A rubber bellows hangs from a lifting deck. At each end of the deck something must press the bellows' inward flange up against the steel, evenly enough to keep spray out.

Datum: the line of the deck's screws.
- The deck is 4.76 mm thick. M4 x 10 countersunk screws come down through it at -150, -50, 50 and 150 mm.
- The flange is 1.5 mm rubber, to be squeezed to 1.2 mm. It ends 4.8 mm inboard of the line.
- The bellows' fold comes within 5 mm outboard of the line and must not be chafed.
- When the deck goes on, the space below is closed: no hand or tool reaches in.
- Wet, -25 to +40 °C.
- Two per robot, 600 a year.

With the space below closed, a loose nut is impossible, so the strip carries the threads itself. It can be bonded under the flange beforehand and waits there, in line, for the screws.

Plate of 4.76 mm gives an M4 thread 6.8 turns. The screw passes 4.76 mm of deck and 1.2 of rubber, so 4.0 mm of its length enters, 5.8 turns, and nothing sticks out below. The thickness also stiffens the strip between screws 100 mm apart.

The width is held by the rubber: 4.7 mm outboard, just short of the fold, and 4.8 inboard, level with the flange's edge. At 9.5 mm in all, at least 2.7 mm of steel remains beside each thread. The strip is 360 mm long, 30 beyond the last screws, and its corners are rounded to 2 mm to spare the rubber.

It is a flat bar with four holes, laser cut from S235 and tapped. Zinc guards it against the wet, with the threads masked.

The model, in build123d:

```python
"""Upper end strip."""

import math
from build123d import *

PLATE = 4.76
UPPER_STRIP = (22.3, 27, 31.8, (-150, -50, 50, 150), (-430, -45, 45, 430))
CUT = Mode.SUBTRACT


def sin(degrees):
    return math.sin(math.radians(degrees))


def tan(degrees):
    return math.tan(math.radians(degrees))


def upward(face):
    return face if face.normal_at().Z > 0 else -face


def outline(*points):
    """A flat face through (x, y) corners; a third number rounds that corner."""
    spots, corners = [Vector(p[0], p[1]) for p in points], []
    for k, (point, here) in enumerate(zip(points, spots)):
        if len(point) < 3 or not point[2]:
            corners.append((here, None, here))
            continue
        back, on = (spots[k - 1] - here).normalized(), (spots[(k + 1) % len(spots)] - here).normalized()
        half = back.get_angle(on) / 2
        reach = point[2] / tan(half)
        corners.append((here + back * reach, here + (back + on).normalized() * (point[2] / sin(half) - point[2]), here + on * reach))
    edges = []
    for (start, middle, end), (after, _, _) in zip(corners, corners[1:] + corners[:1]):
        if middle is not None:
            edges.append(Edge.make_three_point_arc(start, middle, end))
        if (after - end).length > 1e-6:
            edges.append(Edge.make_line(end, after))
    return upward(Face(Wire(edges)))


def rect(x0, x1, y0, y1, r=0):
    return outline((x0, y0, r), (x1, y0, r), (x1, y1, r), (x0, y1, r))


def holes(d, points):
    """Round holes in the open sketch."""
    with Locations(*points):
        Circle(d / 2, mode=CUT)


strip = UPPER_STRIP
half = 180
places = UPPER_STRIP[3]
hole = 4
t = PLATE

with BuildPart() as piece:
    with BuildSketch():
        add(rect(-half, half, strip[1] - strip[2], strip[1] - strip[0], 2))
        holes(hole, [(u, 0) for u in places])
    extrude(amount=t)

result = piece.part
```
